Please design the shaft of a servo motor: 8.6 N m peak, 4,500 rpm. Heights are from the motor's mounting face, pulley end up.

- Pulley: bore 19, 6 mm key, from +12 to +53, clamped by an M6 end screw and washer. The belt pulls at +38 with 450 N at peak, plus its tension.
- Front bearing 25 x 52 x 15: from 0 to -15, held by a circlip above.
- Magnet rotor: bore 28, from -43 to -137, bonded on.
- Rear bearing 17 x 40 x 12: from -163 to -175; free to float in its housing.
- Brake hub: bore 14, 5 mm key, from -187 to -205.
- Encoder: hollow shaft, bore 8, 10.5 mm deep, seated at -219 within 0.1 mm, drawn on by an M3 screw.

Rotor, rear bearing, brake and encoder go on from below. The rotor's air gap is 0.5 mm. Yearly need: 400.

All seats must run true to each other for a 0.5 mm air gap, so the shaft is turned from quenched and tempered 42CrMo4 and ground between centres. A plain tapped hole would give the grinder's centres only the edge of a thread to bear on, so each hole has a 60 degree centre at its mouth, 9.6 mm wide at the M6 and 5.3 mm at the M3. The cones take 3.1 and 2.0 mm of the threads and leave 12.9 and 8.0 mm.

A 32 mm collar from -15 to -43 is the largest step: the front bearing seats on its upper side, the rotor on its lower. Below it the diameters only fall, 28, 22, 17, 14 and 8 mm, so each piece slides over the seats beneath its own. The 22 mm neck gives the rear bearing its shoulder.

The rotor's seat is 27.96 mm, which leaves a 0.02 mm film for the bond. The pulley's seat ends at +52, 1 mm inside the pulley, so the end washer clamps the pulley and not the shaft.

At the pulley's keyway, 3.5 mm deep, taking a 15.5 mm core, 8.6 N m gives 12 MPa in torsion. At the step at +12 the belt bends the shaft with 450 x 26 = 11.7 N m, or 17 MPa; its tension adds to this.

CAD program (FreeCAD, mm):

```python
"""Motor shaft."""

import math

import FreeCAD as App
import Part
from FreeCAD import Vector

EDGE = 0.5  # lead-in on turned corners
TAP_DRILL = {2.5: 2.05, 3: 2.5, 4: 3.3, 5: 4.2, 6: 5, 8: 6.8}
PITCH = {2.5: 0.45, 3: 0.5, 4: 0.7, 5: 0.8, 6: 1, 8: 1.25}
CENTRE = {3: 5.3, 6: 9.6}  # width of the 60 degree centre at a tapped hole's mouth; the shaft is ground between the two
PULLEY_UP = 12
SHAFT_END_L = 40
END_THREAD = 16
MOTOR_KEY = (6, 28, 3.5)
BRAKE_KEY = (5, 12, 3)
FLANGE_T = 8
HOUSING_L = 167
STACK_L = 90
STACK_DOWN = 45
FRONT_BEARING, REAR_BEARING = (25, 52, 15), (17, 40, 12)  # 6205 and 6203
REAR_WALL = 8
MOTOR_END_D, SHAFT_COLLAR_D, ROTOR_BORE, ROTOR_OVER, SHAFT_NECK_D, BRAKE_BORE, GLUE, HUB_PLAY = 19, 32, 28, 2, 22, 14, 0.04, 0.02
BRAKE_L = 35
BRAKE_FLANGE = 4
BRAKE_HUB_L = 18
STUB_D, STUB_L, STUB_THREAD = 8, 10, 10  # the encoder's hollow shaft is drawn onto this stub by a central screw
ENCODER_GAP = 1
CIRCLIPS = {15: (1, 14.3, 1.1, 3.6, 2.2), 25: (1.2, 23.9, 1.3, 4.4, 3), 52: (2, 55, 2.15, 6.7, 4.7)}  # thickness, groove, slot, lug, back
REAR_DOWN = FLANGE_T + HOUSING_L
BRAKE_DOWN = REAR_DOWN + REAR_WALL
BRAKE_KEY_DOWN = BRAKE_DOWN + BRAKE_FLANGE + BRAKE_HUB_L / 2
KEY_UP = PULLEY_UP + SHAFT_END_L / 2
STUB_DOWN = BRAKE_DOWN + BRAKE_L + ENCODER_GAP
SHAFT_TAIL = STUB_DOWN + STUB_L
SHAFT_OUTSIDE = [PULLEY_UP + SHAFT_END_L, (MOTOR_END_D - HUB_PLAY, PULLEY_UP), (FRONT_BEARING[0], -FRONT_BEARING[2]), (SHAFT_COLLAR_D, ROTOR_OVER - STACK_DOWN),
                 (ROTOR_BORE - GLUE, -STACK_DOWN - STACK_L - ROTOR_OVER), (SHAFT_NECK_D, REAR_BEARING[2] - REAR_DOWN), (REAR_BEARING[0], -REAR_DOWN - 2),
                 (BRAKE_BORE - HUB_PLAY, -STUB_DOWN), (STUB_D - HUB_PLAY, -SHAFT_TAIL)]
SHAFT_GROOVE = (CIRCLIPS[25][1], 0, CIRCLIPS[25][2])


def outline(corners):
    """The face within corners (x, z)."""
    points = [Vector(x, 0, z) for x, z in corners]
    return Part.Face(Part.makePolygon(points + points[:1]))


def revolved(face):
    return face.revolve(Vector(0, 0, 0), Vector(0, 0, 1), 360)


def contour(steps):
    """The corners (radius, z) of a turned shape from the top down, with a lead-in on each corner that stands out."""
    corners, top = [], steps[0]
    rows = steps[1:]
    for k, (d, bottom) in enumerate(rows):
        if k > 0 and rows[k - 1][0] > d:
            corners.append((d / 2, top))
        else:
            corners += [(d / 2 - EDGE, top), (d / 2, top - EDGE)]
        if k + 1 < len(rows) and rows[k + 1][0] > d:
            corners.append((d / 2, bottom))
        else:
            corners += [(d / 2, bottom + EDGE), (d / 2 - EDGE, bottom)]
        top = bottom
    return corners


def turned(steps):
    """Half section of a turned outside."""
    return outline([(0, steps[0]), *contour(steps), (0, steps[-1][1])])


def band(inner, outer, z, height):
    """Half section of a plain ring between two diameters."""
    return outline([(inner / 2, z), (outer / 2, z), (outer / 2, z + height), (inner / 2, z + height)])


def drill_depth(d, thread):
    return thread + 3 * PITCH[d]


def drilled(d, depth, thread_d, thread, centre):
    """Half section of a blind hole below z = 0 with the drill's point, tapped to the depth thread, with a 60 degree centre at its mouth."""
    centre_depth = (centre - thread_d) / 2 / math.tan(math.radians(30))
    return outline([(0, 0), (centre / 2, 0), (thread_d / 2, -centre_depth), (thread_d / 2, -thread), (d / 2, -thread),
                    (d / 2, -depth), (0, -depth - 0.18 * d)])


def tapped_hole(d, thread):
    return revolved(drilled(TAP_DRILL[d], drill_depth(d, thread), d, thread, CENTRE[d]))


def keyway(key, shaft_d, z):
    width, length, depth = key
    x, r = shaft_d / 2 - depth, width / 2
    h = length / 2 - r
    slot = Part.Wire([
        Part.LineSegment(Vector(x, r, z - h), Vector(x, r, z + h)).toShape(),
        Part.Arc(Vector(x, r, z + h), Vector(x, 0, z + h + r), Vector(x, -r, z + h)).toShape(),
        Part.LineSegment(Vector(x, -r, z + h), Vector(x, -r, z - h)).toShape(),
        Part.Arc(Vector(x, -r, z - h), Vector(x, 0, z - h - r), Vector(x, r, z - h)).toShape(),
    ])
    return Part.Face(slot).extrude(Vector(width, 0, 0))


shaft = revolved(turned(SHAFT_OUTSIDE))
root, z, width = SHAFT_GROOVE
shaft = shaft.cut(revolved(band(root, SHAFT_COLLAR_D, z, width)))
shaft = shaft.cut(keyway(MOTOR_KEY, MOTOR_END_D, KEY_UP))
shaft = shaft.cut(keyway(BRAKE_KEY, BRAKE_BORE, -BRAKE_KEY_DOWN))

end_hole = tapped_hole(6, END_THREAD).translated(Vector(0, 0, PULLEY_UP + SHAFT_END_L))
shaft = shaft.cut(end_hole)

stub_hole = tapped_hole(3, STUB_THREAD).rotated(Vector(0, 0, 0), Vector(1, 0, 0), 180)
shaft = shaft.cut(stub_hole.translated(Vector(0, 0, -SHAFT_TAIL)))

result = shaft
Part.show(result)
```
